Each of a spraying drone's four landing legs ties three moulded fittings together, all bored for 20 mm. Along the leg from its upper seat, the frame socket ends at 37 mm and has a 3 mm cross bolt at 27; the tank's bracket has its bolt at 235; the skid's tee has its bolt at 497 and its seat at 526. All three bolts run fore and aft. The leg leans outward by 20°, and the skid's axis lies 539 mm from the upper seat. In a level 3 g landing the ground pushes up there with 220 N, and landings on one skid will happen too. The bracket must slide along the leg during assembly. Rain, pesticide and 24,000 pieces a year complete the picture.

Bending at the socket's mouth settles the section. The lever is (539 - 37) mm x sin 20° = 172 mm, so the moment is 220 N x 0.172 m = 38 N m.

A drawn tube of 6061-T6, 20 mm outside with a 2 mm wall, has a section modulus of 464 mm³ and sees 82 MPa. A landing on one skid doubles that to 163 MPa, still below a yield of about 240. With a 1 mm wall the same landing would reach 280 MPa and bend the leg.

The tube is bought by length, sawn to 526 mm and painted; no tool is needed apart from a drill jig. Three 3.4 mm holes take the cross bolts. They run fore and aft, so they lie on the neutral axis when the leg bends outward. The outside stays plain from end to end, which lets the tank's bracket slide on.

The model, in CadQuery:

```python
"""Leg, upright along z, with y fore and aft. Its upper seat is at z = -9, so depths in this program count from 9 mm above that seat."""

from math import cos, radians
import cadquery as cq


def cosd(angle):
    return cos(radians(angle))


CLEAR_M3 = 3.4
DECK_Z = 569
CLAMP_FOOT = 4
STANDOFF_L = 30
LEG, LEG_WALL, LEG_LEAN, LEG_L, LEG_SEAT = 20, 2, 20, 526, 9
LEG_TOP = DECK_Z - CLAMP_FOOT - STANDOFF_L
FOOT_D = 40
SKID_Z = FOOT_D / 2
LEG_REACH = (LEG_TOP - SKID_Z) / cosd(LEG_LEAN)
SOCKET_BOLT = 36
TEE_BOLT = 42
TANK_WAIST = 325
EAR_T = 5
BRACKET_DEPTH = (LEG_TOP - TANK_WAIST + EAR_T / 2) / cosd(LEG_LEAN)
BRACKET_BOLT = 18

LEG_HOLES = [(0, -depth) for depth in (SOCKET_BOLT, BRACKET_DEPTH + BRACKET_BOLT, LEG_REACH - TEE_BOLT)]

holes = cq.Workplane("XZ").pushPoints(LEG_HOLES).circle(CLEAR_M3 / 2).extrude(LEG, both=True)

leg = (
    cq.Workplane("XY", origin=(0, 0, -LEG_SEAT))
    .circle(LEG / 2)
    .circle(LEG / 2 - LEG_WALL)
    .extrude(-LEG_L)
    .cut(holes)
)

result = leg
```
